- One of four powered doors on a delivery robot's cabin: two rows, each with a left and a right leaf that meet in the middle. One design should serve all four.
- Datum: hinge axis (upright), leaf's mid-height.
- Row height available: 258 mm. Doorway edge: 9.3 mm beyond the axis. Meeting line: 172 mm from it.
- Drive: a 6 mm steel pin at one end, with a flat 2 mm from its axis; up to 1.5 N m.
- Other end: a fixed 6 mm pin in a bush, 8 mm outside, 5 mm long.
- Lock: a tongue 4 mm thick, from a 10 mm round bolt on the meeting line, enters the driven end by 4 mm.
- Foam seal: its seat lies 10 mm inside the axis; it is 4.5 mm thick and wants squeezing by a third.
- A 1.2 mm sheet will be cemented over the inside.
- Guests tug at corners; 8,000 a year.

Left and right leaves differ only in which end is driven. So both ends get the same features: an 8 mm mouth for the bush, a flatted bore for the pin and a notch for the lock. Turned end over end, one PC-ABS moulding fits all four places, and one tool makes 8,000 a year.

The leaf is 256 mm high, reaches 171 mm from the axis and is 14 mm thick, which puts its inside 7 mm from the axis and squeezes the foam to 3 mm. It is a tray with a 2 mm face, a rim and two upright ribs. Alone it would twist when tugged at a corner. A 1.2 mm rebate lets the cemented sheet lie flush on rim and ribs and close it to a box.

The edge round the hinge is a 7 mm radius about the axis, so its 2.3 mm gap to the doorway stays nearly constant. The flat grips over 21 mm; at 1.5 N m its peak pressure is about 43 MPa.

CAD program (FreeCAD, mm):

```python
"""Door leaf."""

import FreeCAD as App
import Part
from FreeCAD import Vector
from math import acos, cos, degrees, radians, sin, tan

WALL = 3
THIN = 2.5
THIN_R = THIN / 2
HINGE_X = 172
DOOR_R = 7
DOOR_H = 256
LEAF_T, LINING_T, LINING_LIP, LEAF_RIBS = 2, 1.2, 1.1, (11, 90)  # the ribs' distances from the hinge line
HINGE_D = 6
HINGE_FLAT = 2
HINGE_BUSH_D = 8
CRANK_TURN = 330
BOLT_D = 10
TONGUE_T = 4
LOCK_BITE = 4
Z = Vector(0, 0, 1)
SIDES = (-1, 1)


def slope(angle):
    return tan(radians(angle))


def polar(r, angle, z=0):
    return Vector(r * cos(radians(angle)), r * sin(radians(angle)), z)


def flatted(d, flat, turn, z):
    """A round with one flat, which looks away from the direction turn."""
    half = degrees(acos(flat / (d / 2)))
    start, end = polar(d / 2, turn + 180 + half, z), polar(d / 2, turn + 180 - half, z)
    arc = Part.Arc(start, polar(d / 2, turn, z), end).toShape()
    return Part.Face(Part.Wire([arc, Part.LineSegment(end, start).toShape()]))


def drafted(xs, zs, y0, y1, draft=0.6):
    """A block from y0 to y1 that narrows towards y1."""
    wires = []
    for y, inset in ((y0, 0), (y1, abs(y1 - y0) * slope(draft))):
        x_min, x_max = min(xs) + inset, max(xs) - inset
        z_min, z_max = min(zs) + inset, max(zs) - inset
        wires.append(Part.makePolygon([
            Vector(x_min, y, z_min), Vector(x_max, y, z_min),
            Vector(x_max, y, z_max), Vector(x_min, y, z_max), Vector(x_min, y, z_min)]))
    return Part.makeLoft(wires, True, True)


def block(xs, ys, zs):
    return Part.makeBox(*[abs(b - a) for a, b in (xs, ys, zs)], Vector(min(xs), min(ys), min(zs)))


KNUCKLE_L, KNUCKLE_MOUTH = 26, 5
LOCK_NOTCH, LOCK_NOTCH_Z = ((-HINGE_X, BOLT_D / 2 + 1 - HINGE_X), (-TONGUE_T / 2 - 0.3, TONGUE_T / 2 + 0.8)), DOOR_H / 2 - LOCK_BITE - 1


def leaf_body(w=0):
    """The right-hand leaf, w inside its face, running on past its hinge line."""
    reach = HINGE_X - 1
    top = DOOR_R - min(w, LEAF_T)
    body = drafted((w - reach, 20 - w), (w - DOOR_H / 2, DOOR_H / 2 - w), -DOOR_R, top)
    if w:
        rim = [e for e in body.Edges if all(abs(v.Y - top) < 0.01 for v in e.Vertexes)]
        body = body.makeFillet(THIN_R, rim)
    return body


outer = leaf_body()
p = outer.cut(leaf_body(THIN))
p = p.cut(block((0, 30), (-10, 10), (-DOOR_H, DOOR_H)))

# quarter-round cover between the knuckles
low = KNUCKLE_L - DOOR_H / 2
cover = Part.Wire([
    Part.Arc(Vector(0, DOOR_R, low), polar(DOOR_R, 45, low), Vector(DOOR_R, 0, low)).toShape(),
    Part.LineSegment(Vector(DOOR_R, 0, low), Vector(DOOR_R - THIN, 0, low)).toShape(),
    Part.Arc(Vector(DOOR_R - THIN, 0, low), polar(DOOR_R - THIN, 50, low), polar(DOOR_R - THIN, 100, low)).toShape(),
    Part.LineSegment(polar(DOOR_R - THIN, 100, low), polar(DOOR_R - 1, 100, low)).toShape(),
    Part.LineSegment(polar(DOOR_R - 1, 100, low), Vector(0, DOOR_R - 1, low)).toShape(),
    Part.LineSegment(Vector(0, DOOR_R - 1, low), Vector(0, DOOR_R, low)).toShape(),
])
p = p.fuse(Part.Face(cover).extrude(Z * (DOOR_H - 2 * KNUCKLE_L))).removeSplitter()

rib_z = (DOOR_H - 2 * KNUCKLE_L - THIN) / 2
p = p.fuse(drafted((-1.8, -0.2), (-rib_z, rib_z), DOOR_R - 2, -DOOR_R)).removeSplitter()  # meets the seal

# the hollow corners on both sides of the rib's root
corners = [e for e in p.Edges
           if e.BoundBox.ZLength > DOOR_H / 2
           and -2 < e.CenterOfMass.x < -0.1 and 4 < e.CenterOfMass.y < 5.5]
p = p.makeFillet(0.8, corners)

rib_z = (DOOR_H - WALL) / 2
for x in LEAF_RIBS:
    p = p.fuse(drafted((-x - 0.7, -x + 0.7), (-rib_z, rib_z), DOOR_R - 1, 0.5 - DOOR_R))
p = p.removeSplitter()

# recess for the lining
near, far = LEAF_RIBS[0] - 2, HINGE_X - 1 - LINING_LIP
lining_z = DOOR_H / 2 - LINING_LIP
lining = block((-far, -near), (-DOOR_R, LINING_T - DOOR_R), (-lining_z, lining_z))
lining = lining.makeFillet(1, [e for e in lining.Edges if abs(e.Length - LINING_T) < 0.01])
p = p.cut(lining)

for s in SIDES:
    end, inner = s * DOOR_H / 2, s * (DOOR_H / 2 - KNUCKLE_L - THIN)
    outline = Part.Wire([
        Part.Arc(Vector(0, DOOR_R, end), polar(DOOR_R, -45, end), Vector(-DOOR_R, 0, end)).toShape(),
        Part.LineSegment(Vector(-DOOR_R, 0, end), Vector(-DOOR_R - 0.2, DOOR_R - 1, end)).toShape(),
        Part.LineSegment(Vector(-DOOR_R - 0.2, DOOR_R - 1, end), Vector(0, DOOR_R - 1, end)).toShape(),
        Part.LineSegment(Vector(0, DOOR_R - 1, end), Vector(0, DOOR_R, end)).toShape(),
    ])
    knuckle = Part.Face(outline).extrude(Z * (inner - end))
    knuckle = knuckle.common(drafted((-15, 15), (inner, end), DOOR_R, -DOOR_R))
    knuckle = knuckle.common(outer)
    p = p.fuse(knuckle).removeSplitter()
    p = p.cut(Part.makeCylinder(HINGE_BUSH_D / 2, KNUCKLE_MOUTH, Vector(0, 0, end), Z * -s))
    p = p.cut(flatted(HINGE_D - 0.05, HINGE_FLAT - 0.02, CRANK_TURN, end).extrude(Z * (-s * KNUCKLE_L)))
    p = p.cut(block(*LOCK_NOTCH, (s * LOCK_NOTCH_Z, end)))

result = p.removeSplitter()
Part.show(result)
```
